- Fixed pole of a circuit breaker's short-circuit magnet: it attracts a plunger, stops it and guides a striker.
- Datum: underside of the steel yoke; distances down, in mm.
- Yoke: 0.91 thick, with a hole of diameter 3.2 to centre the core.
- Bobbin: end face 0.8 down, outside diameter 6.4, bore 4.7; the core is pressed in.
- Plunger: diameter 4.3 with a 2.4 pocket in its end; at rest 7.3 down, stroke 3.2.
- Striker: a brass rod of diameter 1.5, passing right through.
- Return spring: outside 2.1, inside 1.7, pushing on the core's lower end.
- Load: some 12 N of pull at a full short circuit, and the plunger's blow.
- Quantity: 200,000 a year.

The piece is round, of soft steel and stepped, which suits cold heading; C10C is soft enough to head and to magnetise. Only the striker's hole is drilled afterwards.

The plunger's stroke puts the pole face 4.1 mm down. The body is 4.73 mm thick, a light press in the 4.7 mm bore, and tapers to 4.2 mm at the end to enter it.

A collar, 6.2 mm across and 0.8 mm thick, fills the space between bobbin and yoke. It takes the load both ways: the magnet's pull goes into the bobbin's end, at about 12 / 12.8 = 1 MPa, and the plunger's blow goes into the yoke. Above it a 3.1 mm spigot, as long as the yoke is thick, centres the two.

The bore is 1.7 mm. It clears the striker by 0.1 mm all round and still leaves a ledge for the spring.

The model, in build123d:

```python
"""Core."""

from build123d import *

THIN = 0.91
CORE_L = 4.1
CORE_COLLAR = 0.8


def outline(*corners):
    """A polygon; a third number rounds that corner."""
    with BuildSketch() as sketch:
        Polygon(*[tuple(c)[:2] for c in corners], align=None)
        for x, y, radius in (c for c in corners if isinstance(c, tuple) and len(c) == 3):
            fillet(sketch.vertices().sort_by_distance((x, y))[0], radius)
    return sketch.sketch


def revolved(*corners):
    with BuildPart() as part:
        revolve((Plane.XZ * outline(*corners)).face(), Axis.Z)
    return part.part


CORE_SECTION = [(0, -CORE_L), (2.1, -CORE_L), (2.365, 0.5 - CORE_L), (2.365, -CORE_COLLAR), (3.1, -CORE_COLLAR), (3.1, 0),  # its collar lies between bobbin and yoke
                (1.55, 0), (1.55, THIN - 0.3), (1.25, THIN), (0, THIN)]
CORE_BORE = 1.7

with BuildPart() as part:
    add(revolved(*CORE_SECTION))
    Hole(CORE_BORE / 2)

result = part.part
```
